This plate is the floor of a pouch cell sealer's vacuum chamber and the frame for the rest; 200 a year, 8 kg at most. Datum: chamber floor z 0, middle of the base's front wall; y back.

- **Lid:** rim 340 x 289 from y 16, on a 6 mm silicone cord. At -95 kPa air presses with 8.6 kN.
- **Press:** its wedge block covers 300 x 118 from y 166, sealed by a 2.5 mm cord on 280 x 84 about y 235. A 54.5 square cylinder and two 16 mm posts at x ±122 cross z 0 at y 235, their lower ends leaning 30° rearward.
- **On a border at z -6:** hinge feet 63 x 40 at x ±110, from y 307; cylinder anchors 20 x 28 at x ±186, y 134, 345 N each; hand guards at the front corners; the lid's M4 earth strap (-152, 345); a hose clip's M4 screw (186, 337).
- **Below:** base 370 x 350; G1/4 vacuum port (40, 120); refill valve (0, 122); M16 x 1.5 lead-throughs (120, 100), (112, 134); M8 x 1 switch (-166, 21.5); terminal strip (-66, 85); M4 earth points (-98, 132), (50, 58).

Electrolyte spills on it.

One milled plate of 6061-T6, anodised, carries all the seats. At 400 x 370 x 20 mm it weighs about 6.6 kg; in steel the same plate would be about 19 kg. Under full vacuum it should bow less than 0.1 mm, an estimate still to be tested. The border is 14 mm thick.

- **Lid seal:** the groove is 4.8 mm deep, so the cord stands 1.2 mm proud and is squeezed 20%. It is a dovetail with a 5.6 mm mouth, which holds the 6 mm cord when the lid lifts. Its corners run on a 20 mm radius and leave 2 mm to the switch's thread; a 10 mm radius would cut into it.
- **Press opening:** 116 x 72 mm at the top. Below a 6 mm lip it reaches 10 mm further rearward to follow the leaning cylinder. Extended at the top as well, it would break into the wedge's seal groove.
- **Posts:** slots 20 x 38 mm clear their slanting path.
- **Anchors:** screwed from below, with heads sunk 6 mm.
- **Earth:** anodising insulates, so a 10 mm circle round each of the three earth points must be masked and stay bare.

The model, in FreeCAD:

```python
"""Floor plate. The chamber's floor, its top at z = 0: a raised land for the lid in a lower border."""

import math
import FreeCAD as App
import Part
from FreeCAD import Vector

PITCH = {3: 0.5, 4: 0.7, 5: 0.8, 6: 1, 8: 1.25, 10: 1.5}  # ISO 261
CLEAR = {3: 3.4, 4: 4.5, 5: 5.5, 6: 6.6, 8: 9, 10: 11}  # ISO 273
DRILL_POINT = 140
COUNTERBORE = {4: 8, 5: 9.5, 6: 11, 8: 14.5}
G18, G14 = 9.73, 13.16  # ISO 228: G1/8, G1/4
PIPE = {G18: (0.907, 8.5), G14: (1.337, 12.5)}  # pitch, depth of a port's thread
WASHER = {5: (5.3, 10, 1), 10: (10.5, 20, 2)}
BASE_D = 350
BASE_SCREWS = [(x, y) for x in (-166, 166) for y in (70, 175, 280)]
DECK_W, DECK_D, DECK_T, DECK_R, FLOOR_T = 400, 370, 14, 2, 20
BASE_THREAD, POCKET_R = 10, 7
LAND_W, LAND_FRONT, LAND_REAR = 350, 10, 306
RING_INSET = 6
RING_CORNER = 20
DOVETAIL_W, DOVETAIL_H, DOVETAIL_LEAN = 8, 4.8, 14
GROOVE_W = 3.4
GROOVE_H = 1.9
RING_R = 10
VACUUM_PORT = (40, 120)
REFILL_AT = (0, 122)
REFILL_PASSAGE = 7
REFILL_PORT_DEPTH = 15
FEED_AT = {"Jaw": (120, 100), "Probe": (112, 134)}
FEED_THREAD = 16
FEED_PITCH = 1.5
FEED_STUD = 11
LID_SWITCH_AT = (-166, 21.5)
LID_SWITCH_THREAD = (8, 1)
WING_SCREWS = [(167, 1), (188, 60)]
STRIP_AT = (-66, 85)
STRIP_PITCH = 10
STRIP_SCREWS = [(STRIP_AT[0], STRIP_AT[1] + s * 2 * STRIP_PITCH) for s in (-1, 1)]
FLOOR_EARTH = (-98, 132)
FLOOR_STRAP = (50, 58)
STRIP_THREAD = 7
EARTH_THREAD = 10
LID_W = 340
LID_D = 289
LID_FRONT = 16
RING_ENTRY, RING_ENTRY_D = (0, LID_FRONT + LID_D - RING_INSET - 1), DOVETAIL_W + 0.2
HINGE_X = 110
KNUCKLE_R = 12
HINGE_Y = LID_FRONT + LID_D + KNUCKLE_R
HINGE_SCREWS = [(-22, 21), (22, 21)]  # across, behind the pin
CYL_X = 205
EYE_Y = 134
ROD_END_W = 14
EYE_BLOCK = (20, 28, 26)
EYE_SCREWS = [(4, -9), (4, 9)]
EYE_SCREW_SINK = 6
EYE_BLOCK_X = CYL_X - ROD_END_W / 2 - WASHER[10][2] - EYE_BLOCK[0] / 2
DECK_CLIP = (186, 349)
HOSE_CLIP_REACH = 12
STRAP_X = -152
STRAP_Y = 345
HEAD_Y = 235
WEDGE_RING = (280, 84)
WEDGE_SCREWS = [(x, y) for x in (-78, 78) for y in (-30, 30)]  # on the floor
FLOOR_OPENING, FLOOR_RELIEF, FLOOR_LIP, POST_SLOT = (116, 72), 10, 6, (20, 38, 7)
POST_X = 122
POPPET_THREAD = 8
POPPET_SCREWS = [(-14.5, 0), (14.5, 0)]
Z = Vector(0, 0, 1)
SIDES = (-1, 1)

DECK_SCREWS = [*[(s * x, y) for s in SIDES for x, y in WING_SCREWS], (DECK_CLIP[0], DECK_CLIP[1] - HOSE_CLIP_REACH), (STRAP_X, STRAP_Y)]
EYE_BLOCK_SCREWS = [(s * (EYE_BLOCK_X + x), EYE_Y + y) for s in SIDES for x, y in EYE_SCREWS]


def shifted(points, by):
    return [(x + by[0], y + by[1]) for x, y in points]


def under(*points):
    """Places on the floor's underside."""
    return [Vector(x, y, -FLOOR_T) for x, y in points]


def drilled(at, d, depth, way=Z):
    return Part.makeCylinder(d / 2, depth, at, way)


def tapped(at, d, depth):
    """A blind thread, drilled three pitches deeper."""
    return [drilled(at, d, depth), drilled(at, round(d - PITCH[d], 1), depth + 3 * PITCH[d])]


def counterbored(at, d, sink, depth):
    return [drilled(at, CLEAR[d], depth), drilled(at, COUNTERBORE[d], sink)]


def port(at, thread, depth, way=Z):
    return [drilled(at, thread, PIPE[thread][1], way), drilled(at, round(thread - PIPE[thread][0], 1), depth, way)]


def port_point(at, thread, depth, way=Z):
    """The point of a port's drill, where it ends in another passage."""
    r = round(thread - PIPE[thread][0], 1) / 2
    return Part.makeCone(r, 0, r / math.tan(math.radians(DRILL_POINT / 2)), at + way * depth, way)


def outline(arcs):
    """A closed wire of arcs, with a line from each to the next."""
    edges = []
    for arc, following in zip(arcs, arcs[1:] + arcs[:1]):
        edges += [arc, Part.makeLine(arc.Vertexes[-1].Point, following.Vertexes[0].Point)]
    return Part.Wire(edges)


def rounded(width, depth, radius, centre):
    """The outline of a rounded rectangle."""
    x, y = width / 2 - radius, depth / 2 - radius
    corners = [(x, y), (-x, y), (-x, -y), (x, -y)]
    return outline([Part.makeCircle(radius, centre + Vector(cx, cy, 0), Z, 90 * i, 90 * i + 90) for i, (cx, cy) in enumerate(corners)])


def block(width, depth, radius, centre, height):
    return Part.Face(rounded(width, depth, radius, centre)).extrude(Z * height)


def band(width, depth, radius, across, centre, height):
    """A band of even width along a rounded rectangle."""
    outer = block(width + across, depth + across, radius + across / 2, centre, height)
    return outer.cut(block(width - across, depth - across, radius - across / 2, centre, height))


def slot(width, length, centre, height):
    """A slot along y."""
    r = width / 2
    end = Vector(0, length / 2 - r, 0)
    arcs = [Part.makeCircle(r, centre + end, Z, 0, 180), Part.makeCircle(r, centre - end, Z, 180, 360)]
    return Part.Face(outline(arcs)).extrude(Z * height)


ring = Vector(0, LID_FRONT + LID_D / 2, -DOVETAIL_H)
mouth = DOVETAIL_W - 2 * DOVETAIL_H * math.tan(math.radians(DOVETAIL_LEAN))
walls = []
for side in (1, -1):
    sections = [
        rounded(LID_W - 2 * RING_INSET + side * w, LID_D - 2 * RING_INSET + side * w, RING_CORNER + side * w / 2, ring + Z * h)
        for w, h in ((DOVETAIL_W, 0), (mouth, DOVETAIL_H))
    ]
    walls.append(Part.makeLoft(sections, True, True))
dovetail = walls[0].cut(walls[1])
groove = band(*WEDGE_RING, RING_R, GROOVE_W, Vector(0, HEAD_Y, -GROOVE_H), GROOVE_H)

plate = block(DECK_W, DECK_D, DECK_R, Vector(0, BASE_D / 2, -FLOOR_T), DECK_T)
land = block(LAND_W, LAND_REAR - LAND_FRONT, DECK_R, Vector(0, (LAND_FRONT + LAND_REAR) / 2, DECK_T - FLOOR_T), FLOOR_T - DECK_T)
plate = plate.fuse(land).removeSplitter()
plate = plate.cut(dovetail)
plate = plate.cut(drilled(Vector(*RING_ENTRY, 0), RING_ENTRY_D, DOVETAIL_H, -Z))  # the dovetail cutter's way in, which also vents the groove
plate = plate.cut(groove)
plate = plate.cut(block(*FLOOR_OPENING, POCKET_R, Vector(0, HEAD_Y, -FLOOR_T), FLOOR_T))
for s in SIDES:
    plate = plate.cut(slot(POST_SLOT[0], POST_SLOT[1], Vector(s * POST_X, HEAD_Y + POST_SLOT[2], -FLOOR_T), FLOOR_T))
plate = plate.cut(block(*FLOOR_OPENING, POCKET_R, Vector(0, HEAD_Y + FLOOR_RELIEF, -FLOOR_T), FLOOR_T - FLOOR_LIP))

holes = [drilled(at, CLEAR[6], FLOOR_T) for at in under(*shifted(WEDGE_SCREWS, (0, HEAD_Y)))]
for at in under(VACUUM_PORT):
    holes += port(at, G14, FLOOR_T)
refill = Vector(*REFILL_AT, 0)
holes += port(refill, G14, REFILL_PORT_DEPTH, -Z)
holes.append(port_point(refill, G14, REFILL_PORT_DEPTH, -Z))
holes += [drilled(at, REFILL_PASSAGE, FLOOR_T) for at in under(REFILL_AT)]
for at in under(*shifted(POPPET_SCREWS, REFILL_AT)):
    holes += tapped(at, 3, POPPET_THREAD)
holes += [drilled(at, LID_SWITCH_THREAD[0], FLOOR_T) for at in under(LID_SWITCH_AT)]  # tapped through
for at in under(*FEED_AT.values()):
    holes += [drilled(at, FEED_THREAD, FEED_STUD + 1), drilled(at, FEED_THREAD - FEED_PITCH, FLOOR_T)]
for at in under(*BASE_SCREWS):
    holes += tapped(at, 5, BASE_THREAD)
for at in under(*STRIP_SCREWS):
    holes += tapped(at, 3, STRIP_THREAD)
for at in under(FLOOR_EARTH, FLOOR_STRAP):
    holes += tapped(at, 4, EARTH_THREAD)
holes += [drilled(at, 4, FLOOR_T) for at in under(*DECK_SCREWS)]  # tapped through
for s in SIDES:
    holes += [drilled(at, 6, FLOOR_T) for at in under(*shifted(HINGE_SCREWS, (s * HINGE_X, HINGE_Y)))]  # tapped through
for at in under(*EYE_BLOCK_SCREWS):
    holes += counterbored(at, 5, EYE_SCREW_SINK, DECK_T)

result = plate.cut(holes).removeSplitter()
Part.show(result)
```
